Design the housing for a two-piston air actuator on a gas valve; 3,000 a year. Its seat on the valve's nut is the datum, and all parts share one axis.

- Below: the nut's M18 x 1 thread, 7.5 mm deep. A plastic bushing, 11 mm outside and 3.7 mm long with an 11.4 mm barb, presses in from below to guide a 7.84 mm rod. The rod's O-ring suits an 8.2 mm bore and works between −1.8 and 1 mm.
- Lower piston: 3.8 to 7.8 mm, for a 31.5 mm bore. Its O-ring, once fitted, measures 32 mm before squeezing.
- Fixed divider: 33.42 mm in diameter, underside at 10.8 mm, pressed down by air. The space beneath it must breathe.
- Upper piston: 16.6 to 20.6 mm. It and the divider seal in a 33.5 mm bore.
- Cap: M35 x 1 spigot, 7.5 mm long, seating at 39.5 mm. It is pulled upward with up to 1 kN.

The pistons rise 0.8 mm, 10 million times, on air of up to 6.2 bar. Stay within 42 mm diameter, and keep it light.

Pistons and divider are round and go in from the top, so the housing is one turned piece with bores that widen upward. Aluminium 6061-T6 keeps it light.

- **Step:** the divider rests where the bore widens to 33.5 mm, at 10.8 mm. It needs no retaining ring.
- **Outside:** 37.8 mm. The thinnest wall is 1.3 mm, at the cap thread's relief; 1,000 N on its 149 mm² gives 7 MPa.
- **Vent:** a 1.2 mm side hole lets the space under the divider breathe. It opens into a 32.1 mm relief, so the lower O-ring passes its edge untouched during assembly.
- **Lead-ins:** short cones above the 31.5 and 33.5 mm bores squeeze the O-rings in without cutting them. A funnel in the floor does the same for the rod's ring.
- **Nose:** the 8.2 mm bore stays clear of the 7.84 mm rod, so only the bushing guides it. A groove in the bushing's pocket catches the barb.

The part in CadQuery (millimetres):

```python
"""Cylinder."""

import cadquery as cq

EDGE = 0.3  # broken edges
LEAD = 0.7  # lead-in of threads and of bores that take a seal
PITCH = 1
RELIEF_W, RELIEF_OUT, RELIEF_IN = 2, 1.5, 0.2  # thread reliefs: width, under and over the thread
ACT_D = 37.8
CYL_L = 39.5
CYL_R = 1.5
VENT_D, VENT_Z = 1.2, 9.4
VENT_BORE, VENT_BORE_Z = 32.1, 8.5  # the lower O-ring passes the vent's edge untouched
NOSE_D, NOSE_L = 18, 7.5  # M18 x 1
BUSH_OD = 11
BUSH_L = 3.7
BUSH_SUNK = 0.8
CATCH_D = 11.5
CATCH_W = 1.1
ROD_BORE = 8.2
LOW_BORE = 31.5
UP_BORE = 33.5
FLOOR_Z = 3
DIVIDER_Z = 10.8
FUNNEL = 1.4
SPIGOT_D = 35
CYL_THREAD_Z = 31.5

body = (
    cq.Workplane("XY")
    .circle(ACT_D / 2)
    .extrude(CYL_L)
    .faces("<Z").edges().fillet(CYL_R)
    .faces(">Z").edges().chamfer(EDGE)
)

nose = (
    cq.Workplane("XY", origin=(0, 0, -NOSE_L))
    .circle(NOSE_D / 2)
    .extrude(NOSE_L - RELIEF_W)
    .faces("<Z").edges().chamfer(LEAD)
)
neck = (
    cq.Workplane("XY", origin=(0, 0, -RELIEF_W))
    .circle((NOSE_D - RELIEF_OUT) / 2)
    .extrude(RELIEF_W)
)

bush_z = -NOSE_L + BUSH_SUNK
mouth_z = CYL_THREAD_Z - RELIEF_W
bores = (
    cq.Workplane("XZ")
    .polyline([
        (0, -NOSE_L),
        # bushing seat
        (BUSH_OD / 2 + EDGE, -NOSE_L),
        (BUSH_OD / 2, -NOSE_L + EDGE),
        (BUSH_OD / 2, bush_z),
        (CATCH_D / 2, bush_z),
        (CATCH_D / 2, bush_z + CATCH_W),
        (BUSH_OD / 2, bush_z + CATCH_W),
        (BUSH_OD / 2, bush_z + BUSH_L),
        # rod bore
        (ROD_BORE / 2, bush_z + BUSH_L),
        (ROD_BORE / 2, FLOOR_Z - FUNNEL),
        (ROD_BORE / 2 + FUNNEL, FLOOR_Z),
        # lead-ins for the O-rings
        (LOW_BORE / 2, FLOOR_Z),
        (LOW_BORE / 2, VENT_BORE_Z - LEAD),
        (VENT_BORE / 2, VENT_BORE_Z),
        (VENT_BORE / 2, DIVIDER_Z),
        (UP_BORE / 2, DIVIDER_Z),
        (UP_BORE / 2, mouth_z - FUNNEL),
        ((SPIGOT_D - PITCH) / 2, mouth_z),
        # thread and its relief
        ((SPIGOT_D + RELIEF_IN) / 2, mouth_z),
        ((SPIGOT_D + RELIEF_IN) / 2, CYL_THREAD_Z),
        (SPIGOT_D / 2, CYL_THREAD_Z),
        (SPIGOT_D / 2, CYL_L - EDGE),
        (SPIGOT_D / 2 + EDGE, CYL_L),
        (0, CYL_L),
    ])
    .close()
    .revolve(360, (0, 0), (0, 1))
)

vent = cq.Workplane("XZ", origin=(0, 0, VENT_Z)).circle(VENT_D / 2).extrude(-ACT_D)

result = body.union(neck).union(nose).cut(bores).cut(vent)
```
